Please design the tube between elbow and wrist of a camera robot. x runs along its roll axis from the elbow's centre, z is up.

Root: a round adapter, 150 mm across, with its front face at x = 102 and six M5 screws on 132 mm, one of them at the top, that come from the elbow's side. The elbow's nose, 160 mm across, ends at x = 58. Beside the root, as far as x = 96, the elbow's body stands 82.5 mm from the roll axis.

Wrist: its rear face is at x = 576, 108 mm wide, from z = -20 to 64. Four M5 screws at y = ±24, z = -14 and 56. Its two motors slide in through a mouth of 98 × 58 mm centred at z = 19.5, and reach 151 mm back. The wrist's nose swings past the lower edge: over the middle 40 mm, the last 5 mm must not hang below z = -20.

A tray hangs at z = -80 on M5 screws at x = 200 and 322, y = ±14. One side carries M12×1, 3/8-32 and M8×1 panel sockets, and a cable cleat on an M4 screw. 300 N acts at x = 750. 60 a year; tooling under €6,000.

At 300 N the stress is trivial; what matters is that the camera doesn't nod. A closed tube with 6 mm walls bends about 0.07 mm over 650 mm, reckoned with its section of 116 × 120 mm at x = 460. Such a tube, round at one end and nearly rectangular at the other, is easy to cast and dear to mill, so it is a sand casting in A356. It is cast lying down, with its core held at both ends.

The root starts at x = 60, 2 mm clear of the elbow's nose, and is bored to 150 mm up to the adapter's face. Behind that the wall thickens for the six blind threads. At the wrist the mouth is milled to fit the motors' plate. The middle of the lower lip is milled flush with the wrist, because a cast edge could stand in the nose's way. This cut is 54 mm wide, so that between its 7 mm corners it is flat over the middle 40 mm. A cut of 40 mm would be flat over only 26 mm, and from there to y = ±20 up to 1.8 mm would still hang below z = -20.

Two pads below carry the tray. The sockets screw straight into the side wall, each on a spot face.

CAD program (FreeCAD, mm):

```python
"""Forearm."""

import math
import FreeCAD as App
import Part
from FreeCAD import Vector

X, Y, Z = Vector(1, 0, 0), Vector(0, 1, 0), Vector(0, 0, 1)
BOTH = (-1, 1)
PITCH = {4: 0.7, 5: 0.8, 8: 1.25, 12: 1.75}
LEAD_IN = 0.5  # chamfer on seats and spigots
STOCK = 3  # machining stock on castings
LEAN = 0.025  # draft of the links' sides


def tapped(at, way, size, deep, through=False, seat=(), fine=0):
    """Like holes. at: their mouths; way: out of the metal; seat: diameter and height of a counterbore above the mouth;
    fine: pitch of a fine thread."""
    return at, way, size, deep, through, seat, fine or PITCH[size]


def polar(radius, angle):
    return radius * math.cos(math.radians(angle)), radius * math.sin(math.radians(angle))


def circle_of(count, pcd, z, start, on):
    return [on.multVec(Vector(*polar(pcd / 2, start + k * 360 / count), z)) for k in range(count)]


def oblong(u0, u1, v0, v1, r):
    """A rounded section as corner circles. Its sides lean in from v = 0, the parting, for draft."""
    low, high = min(v0 + r, -1), v1 - r
    return [(u0 + r - LEAN * low, low, r), (u1 - r + LEAN * low, low, r), (u1 - r, 0, r),
            (u1 - r - LEAN * high, high, r), (u0 + r + LEAN * high, high, r), (u0 + r, 0, r)]


def at_x(x):
    """Local x along Y, local y along Z, normal along X."""
    return App.Placement(Vector(x, 0, 0), App.Rotation(Vector(1, 1, 1), 120))


def at_z(z):
    return App.Placement(Vector(0, 0, z), App.Rotation())


FOREARM = 650
OUTPUT_H = 25  # height of the reducer's output over the seat
FLOOR = 7  # wall of the link that is screwed to the output
SEAT_4 = 64.5
ON_FOREARM = at_x(SEAT_4)
SOCKET_THREAD = 12
VIDEO_THREAD = 9.525
NOSE_R = 80
NOSE_END = 58
ADAPTER_D = 150
ADAPTER_PCD = 132
ADAPTER_SUNK = 5.5
ADAPTER_TOP = OUTPUT_H + FLOOR + ADAPTER_SUNK
WRIST_BACK = -74  # the wrist's rear face, from its centre
FOREARM_START, FOREARM_END, FOREARM_WALL = NOSE_END + 2, FOREARM + WRIST_BACK, 6
END_HALF, END_LOW, END_HIGH, END_R = 54, -20, 64, 9
TAPER_X, WAIST_X, WAIST_HALF = 112, 460, 58
FOREARM_ROWS = [(FOREARM_START - STOCK, oblong(-NOSE_R, NOSE_R, -NOSE_R, NOSE_R, NOSE_R - 1)),
                (TAPER_X, oblong(-NOSE_R, NOSE_R, -NOSE_R, NOSE_R, NOSE_R - 1)),
                (WAIST_X, oblong(-WAIST_HALF, WAIST_HALF, -46, 74, 20)),
                (FOREARM_END + STOCK, oblong(-END_HALF - 1, END_HALF + 1, END_LOW, END_HIGH, END_R))]
MOUTH, MOUTH_Z, MOUTH_R = (98, 58), 19.5, 7  # opening for the wrist motors
END_RELIEF_W, END_RELIEF_L = 54, 5  # width and length of the cut in the lower lip, where the wrist's nose swings past; its corners of 7 leave 40 flat
WRIST_SCREWS = [(side * 24, z) for z in (-14, 56) for side in BOTH]
TRAY_Z = -80
TRAY_PADS = (200, 322)
SIDE_TAPER = (NOSE_R - WAIST_HALF) / (WAIST_X - TAPER_X)
TRIGGER_THREAD, SPOT_DEPTH = 8, 1


def side_thread(x, z, size, pitch, spot):
    """Through the forearm's wall, on a spot face."""
    half = NOSE_R - SIDE_TAPER * (x - TAPER_X) - LEAN * abs(z)
    return tapped([Vector(x, round(SPOT_DEPTH - half, 1), z)], -Y, size, FOREARM_WALL, True, fine=pitch, seat=(spot, 3))


SIDE_HOLES = dict(supply=side_thread(331, -9, SOCKET_THREAD, 1, 20), video=side_thread(356, -2, VIDEO_THREAD, 0.794, 15),
                  trigger=side_thread(354, 27, TRIGGER_THREAD, 1, 14), cleat=side_thread(330, 24, 4, 0, 10))
FOREARM_HOLES = dict(root=tapped(circle_of(6, ADAPTER_PCD, ADAPTER_TOP, 30, ON_FOREARM), -X, 5, 12),
                     wrist=tapped([Vector(FOREARM_END, y, z) for y, z in WRIST_SCREWS], X, 5, 12),
                     tray=tapped([Vector(x, side * 14, TRAY_Z) for x in TRAY_PADS for side in BOTH], -Z, 5, 8),
                     drain=tapped([Vector(FOREARM_END - 25, 0, -25)], -Z, 4, 7, True, seat=(8, 3)))


def turned(points, at, way):
    """Revolves a half section (r, z) about the direction way through a point."""
    corners = [Vector(r, 0, z) for r, z in points]
    solid = Part.Face(Part.makePolygon(corners + corners[:1])).revolve(Vector(0, 0, 0), Z, 360)
    solid.Placement = App.Placement(at, App.Rotation(Z, way))
    return solid


def disc(d, x0, x1):
    return Part.makeCylinder(d / 2, x1 - x0, Vector(x0, 0, 0), X)


def seat(d, mouth, floor):
    """A fitting bore with its lead-in."""
    return turned([(0, mouth), (d / 2 + LEAD_IN, mouth), (d / 2, mouth + LEAD_IN), (d / 2, floor), (0, floor)], Vector(0, 0, 0), X)


def block(x0, x1, y0, y1, z0, z1):
    return Part.makeBox(x1 - x0, y1 - y0, z1 - z0, Vector(x0, y0, z0))


def drills(*patterns):
    cutters = []
    for at, way, d, deep, through, spot, pitch in patterns:
        r = d / 2
        # diameter and full depth of the drill that goes first
        pilot, reach = round(d - pitch + 0.01, 1), deep + 2.5 * pitch
        top = [(0, spot[1]), (spot[0] / 2, spot[1]), (spot[0] / 2, 0)] if spot else [(0, 0)]
        end = [(0, -deep)] if through else [(pilot / 2, -deep), (pilot / 2, -reach), (0, -reach - 0.3 * pilot)]
        cutters += [turned([*top, (r, 0), (r, -deep), *end], p, way) for p in at]
    return cutters


def hull(circles, on, inset=0):
    """The wire stretched round circles (u, v, r), listed anticlockwise."""
    rounds = [(Vector(u, v, 0), r - inset) for u, v, r in circles]
    normals = [math.atan2((b - a).y, (b - a).x) - math.acos((ra - rb) / (b - a).Length)
               for (a, ra), (b, rb) in zip(rounds, rounds[1:] + rounds[:1])]

    def rim(k, angle):
        centre, radius = rounds[k % len(rounds)]
        return on.multVec(centre + Vector(math.cos(angle), math.sin(angle), 0) * radius)

    edges = []
    for k, angle in enumerate(normals):
        arc = (angle - normals[k - 1]) % math.tau
        edges += [Part.Arc(rim(k, angle - arc), rim(k, angle - arc / 2), rim(k, angle)).toShape(),
                  Part.LineSegment(rim(k, angle), rim(k + 1, angle)).toShape()]
    return Part.Wire(edges)


def pad(width, height, radius, on, at):
    u, v = width / 2 - radius, height / 2 - radius
    return hull([(at[0] + i * u, at[1] + j * v, radius) for i, j in ((-1, -1), (1, -1), (1, 1), (-1, 1))], on)


def blend(body, radius, *near):
    """Fillets the edge next to each point, and on along the edges that continue it."""
    for place in near:
        point = Part.Vertex(place)
        body = body.makeFillet(radius, [min(body.Edges, key=lambda edge: edge.distToShape(point)[0])])
    return body


def forearm_outside():
    body = Part.makeLoft([hull(circles, at_x(x)) for x, circles in FOREARM_ROWS], True, True)
    for x in TRAY_PADS:
        body = body.fuse(Part.makeLoft([pad(18, 46, 6, at_z(TRAY_Z - STOCK), (x, 0)), pad(24, 52, 9, at_z(-50), (x, 0))], True, True))
    return blend(body, 5, *(Vector(x + 10, 12, z) for x, z in zip(TRAY_PADS, (-70, -59))))


def forearm_room():
    ring, lip = SEAT_4 + ADAPTER_TOP, FOREARM_END - 18
    room = Part.makeLoft([hull(circles, at_x(x), FOREARM_WALL) for x, circles in FOREARM_ROWS[1:]], True, True)
    room = room.common(block(ring + 20, lip, -100, 100, -100, 100))
    mouth = pad(MOUTH[0] - 2 * STOCK, MOUTH[1] - 2 * STOCK, MOUTH_R, at_x(lip - 1), (0, MOUTH_Z))
    room = room.fuse(Part.Face(mouth).extrude(X * (20 + STOCK)))
    room = room.fuse(disc(ADAPTER_PCD - 16, ring - 5, ring + 22))
    return room.fuse(disc(ADAPTER_D - 2 * STOCK, FOREARM_START - STOCK - 1, ring - STOCK))


def end_relief():
    return Part.Face(pad(END_RELIEF_W, 16, 7, at_x(FOREARM_END - END_RELIEF_L), (0, END_LOW - 8)))


forearm = forearm_outside().cut(forearm_room())
forearm = forearm.common(block(FOREARM_START, FOREARM_END, -100, 100, -100, 100))
forearm = forearm.cut(seat(ADAPTER_D, FOREARM_START, SEAT_4 + ADAPTER_TOP))
forearm = forearm.cut(Part.Face(pad(*MOUTH, MOUTH_R, at_x(FOREARM_END), (0, MOUTH_Z))).extrude(X * -20))
forearm = forearm.cut(end_relief().extrude(X * END_RELIEF_L))
for x in TRAY_PADS:
    forearm = forearm.cut(block(x - 15, x + 15, -30, 30, TRAY_Z - 5, TRAY_Z))
forearm = forearm.cut(drills(*FOREARM_HOLES.values(), *SIDE_HOLES.values()))

result = forearm.removeSplitter()
Part.show(result)
```
